Tools on a robot arm are changed more often than the arm's own flange should be disturbed. This part stays on the flange and gives every tool the same seat.

- Robot side, ISO 9409-1-50-7-M6: recess 31.5 mm across and 6 mm deep; seven M6 threads, 10 mm deep, at 45° steps on a 50 mm circle; in the eighth place, on the +Y axis, a 6 mm pin that stands out 6 mm.
- Tool side: tool plates 104 mm across with a central spigot, 30 mm across and 4 mm high, and four M6 screws at (±40, ±18) mm from the axis. They reach 11 mm into this part.
- Tools weigh up to 16 kg together with this part, centred 120 mm ahead of the flange. In a crash they pull with 2.9 kN at that point.
- Grinding dust and coolant.
- 800 a year; its own mass counts against the payload.

The crash load acts 120 − 29 = 91 mm ahead of the tool's seat and gives 2.9 kN × 0.091 m = 264 N m there. Across the shorter screw spacing of 36 mm, two tool screws take about 3.7 kN each. Threads 15 mm deep in 6061-T6 suit that, at about a third of steel's weight.

Both centring faces lie on one axis, so the disc is turned, then drilled from both sides. A spigot 5 mm long fits the robot's recess, with 0.04 mm of play and 1 mm left at the bottom. A 30 mm recess, 5 mm deep, receives the tool plate.

The disc is 104 mm across and 29 mm thick. The seven flange screws are sunk 12 mm, so the tool plate lies flat over them. They clamp 17 mm of metal, and a 25 mm screw then reaches 8 mm into the flange.

The spigot does the centring, so the pin gets a radial slot and only fixes the angle.

The tool side has a pin for the angle too. The tool screws have 0.3 mm of play all round in 6.6 mm holes, 43.9 mm from the axis, so with the screws alone a tool could sit 0.4° off either way; that is 1 mm at the spindle's grinding point, 145 mm off the axis. The tool face therefore has a reamed 6 mm hole, 6.5 mm deep, at (0, 40) mm. A 12 mm long pin is pressed into it, stands out 6 mm and stays there when tools are changed. The designer of each tool plate is asked for a radial slot to match, 6 mm wide, 7 mm long and 6.5 mm deep.

The model, in build123d:

```python
"""Tool adapter."""

import math
from collections import namedtuple
from build123d import *

WAYS = {"+X": (1, 0, 0), "-X": (-1, 0, 0), "+Y": (0, 1, 0), "-Y": (0, -1, 0), "+Z": (0, 0, 1), "-Z": (0, 0, -1)}
ORIGIN = (0, 0, 0)
PITCH = {3: 0.5, 4: 0.7, 5: 0.8, 6: 1, 8: 1.25, 10: 1.5, 12: 1.75, 16: 2, 20: 2.5}
CLEARANCE = {3: 3.4, 4: 4.5, 5: 5.5, 6: 6.6, 8: 9, 10: 11, 12: 13.5, 16: 18, 20: 22}
DRILL_POINT = 140
PLAY = 0.04
PIN_FLOAT = 0.5  # a register centres each joint; its pin only clocks it, and floats so far each way in a radial slot
Holes = namedtuple("Holes", "kind way points d depth through spot pitch toward", defaults=(None,))


def plane(at=ORIGIN, way="+Z"):
    return Plane(tuple(at), x_dir=(0, 1, 0) if "X" in way else (1, 0, 0), z_dir=WAYS[way])


def place(at=ORIGIN, way="+Z", spin=0):
    return plane(at, way).location * Rot(0, 0, spin)


def polar(r, angle):
    return r * math.cos(math.radians(angle)), r * math.sin(math.radians(angle))


def ring(at, way, pcd, angles):
    return [tuple(plane(at, way).from_local_coords(polar(pcd / 2, a))) for a in angles]


def corners(a, b):
    return [(a, b), (-a, b), (-a, -b), (a, -b)]


def tapped(way, points, size, depth, through=False, pitch=None):
    return Holes("tap", way, points, size, depth, through, None, pitch or PITCH[size])


def clear(way, points, size, depth, spot=None):
    return Holes("drill", way, points, CLEARANCE[size], depth, True, spot, None)


def reamed(way, points, d, depth, through=False):
    return Holes("ream", way, points, d, depth, through, None, None)


def slotted(way, points, d, toward):
    return Holes("slot", way, points, d, d + 0.5, False, None, None, toward)


NOTCH_DEPTH = 1.5
ISO_PCD = 50
ISO_RECESS = 31.5
ISO_PIN = 90
ISO_ANGLES = range(135, 450, 45)
ADAPTER_D = 104
ADAPTER_T = 29
TOOL_PILOT = 30
TOOL_SCREWS = corners(40, 18)
TOOL_PIN = (0, 40)  # fixes each tool's angle, in a radial slot in its plate
ADAPTER_HOLES = [clear("+Z", ring((0, 0, 17), "+Z", ISO_PCD, ISO_ANGLES), 6, 17, (11, ADAPTER_T - 17)), tapped("+Z", [(*p, ADAPTER_T) for p in TOOL_SCREWS], 6, 15), slotted("-Z", ring(ORIGIN, "+Z", ISO_PCD, [ISO_PIN]), 6, ORIGIN),
                 reamed("+Z", [(*TOOL_PIN, ADAPTER_T)], 6, 6.5)]


def rounded(points, on=Plane.XY, radius=0):
    """A sketch through the corners (u, v) or (u, v, radius)."""
    with BuildSketch(on) as sketch:
        with BuildLine():
            Polyline([p[:2] for p in points], close=True)
        make_face()
        for u, v, r in [(*p, radius)[:3] for p in points]:
            if r:
                fillet(sketch.vertices().sort_by_distance((u, v, 0))[0], r)
    return sketch.sketch


def revolved(profile, at=ORIGIN, way="+Z"):
    """The profile (r, z) or (r, z, radius) turned about way."""
    on = plane(at, way)
    with BuildPart() as solid:
        revolve(rounded(profile, Plane(on.origin, x_dir=on.x_dir, z_dir=-on.y_dir)), Axis(on.origin, on.z_dir))
    return solid.part


def pilot_drill(holes):
    """Diameter and full depth of the drill that goes before a tap or reamer."""
    if holes.kind == "tap":
        return round(holes.d - holes.pitch + 0.01, 1), holes.depth + 2 * holes.pitch
    return (holes.d - 0.2, holes.depth + 0.5) if holes.kind == "ream" else (holes.d, holes.depth)


def pin_slot(holes, point):
    """As wide as its pin, H7."""
    with BuildPart() as solid:
        with BuildSketch(Plane(point, x_dir=Vector(holes.toward) - Vector(point), z_dir=WAYS[holes.way]).offset(-holes.depth)):
            SlotCenterToCenter(2 * PIN_FLOAT, holes.d)
        extrude(amount=holes.depth + 0.5)
    return solid.part


def drilled(*sets):
    """What drills, taps, reamers, counterbores and slot mills take away."""
    out = []
    for holes in sets:
        if holes.kind == "slot":
            out += [pin_slot(holes, p) for p in holes.points]
            continue
        r, (drill, deep) = holes.d / 2, pilot_drill(holes)
        mouth = [(0, holes.spot[1] + 1), (holes.spot[0] / 2, holes.spot[1] + 1), (holes.spot[0] / 2, 0), (r, 0)] if holes.spot else [(0, 0.5), (r, 0.5)]
        tip = deep + drill / 2 / math.tan(math.radians(DRILL_POINT / 2))
        end = [(r, -holes.depth - 0.5), (0, -holes.depth - 0.5)] if holes.through else [(r, -holes.depth), (drill / 2, -holes.depth), (drill / 2, -deep), (0, -tip)]
        tool = revolved(mouth + end)
        out += [place(p, holes.way) * tool for p in holes.points]
    return out


def bored(bore):
    """A seat with its lead-in."""
    r = bore.d / 2
    mouth = [(r + bore.lead, 0.5), (r + bore.lead, 0), (r, -bore.lead)] if bore.lead else [(r, 0.5)]
    return revolved([(0, 0.5), *mouth, (r, -bore.depth), (0, -bore.depth)], bore.at, bore.way)


def notched(notch):
    """What a pointed cutter takes away along a notch."""
    start, end, up = Vector(notch.start), Vector(notch.end), Vector(WAYS[notch.way])
    with BuildPart() as solid:
        for rise in (0.05, 2 * NOTCH_DEPTH):
            with BuildSketch(Plane((start + end) / 2 + up * (rise - NOTCH_DEPTH), x_dir=end - start, z_dir=up)):
                SlotCenterToCenter((end - start).length, 2 * rise)
        loft(ruled=True)
    return solid.part


def machine(bores=(), holes=(), notches=()):
    """Cuts seats, holes and notches into the part that is being built."""
    for bore in bores:
        add(bored(bore), mode=Mode.SUBTRACT)
    if holes:
        add(drilled(*holes), mode=Mode.SUBTRACT)
    for notch in notches:
        add(notched(notch), mode=Mode.SUBTRACT)


def stepped(steps, z=0, lead=0.5):
    """The outside (r, z) of steps (diameter, length), chamfered at both ends."""
    points = []
    for d, length in steps:
        points += [(d / 2, z), (d / 2, z + length)]
        z += length
    (r0, z0), (r1, z1) = points[0], points[-1]
    return [(r0 - lead, z0), (r0, z0 + lead), *points[1:-1], (r1, z1 - lead), (r1 - lead, z1)]


def adapter_profile():
    r = TOOL_PILOT / 2
    return [(0, -5), *stepped([(ISO_RECESS - PLAY, 5), (ADAPTER_D, ADAPTER_T)], -5, 1), (r + 0.5, ADAPTER_T), (r, ADAPTER_T - 0.5), (r, ADAPTER_T - 5), (0, ADAPTER_T - 5)]


with BuildPart() as part:
    add(revolved(adapter_profile()))
    machine(holes=ADAPTER_HOLES)

result = part.part
```
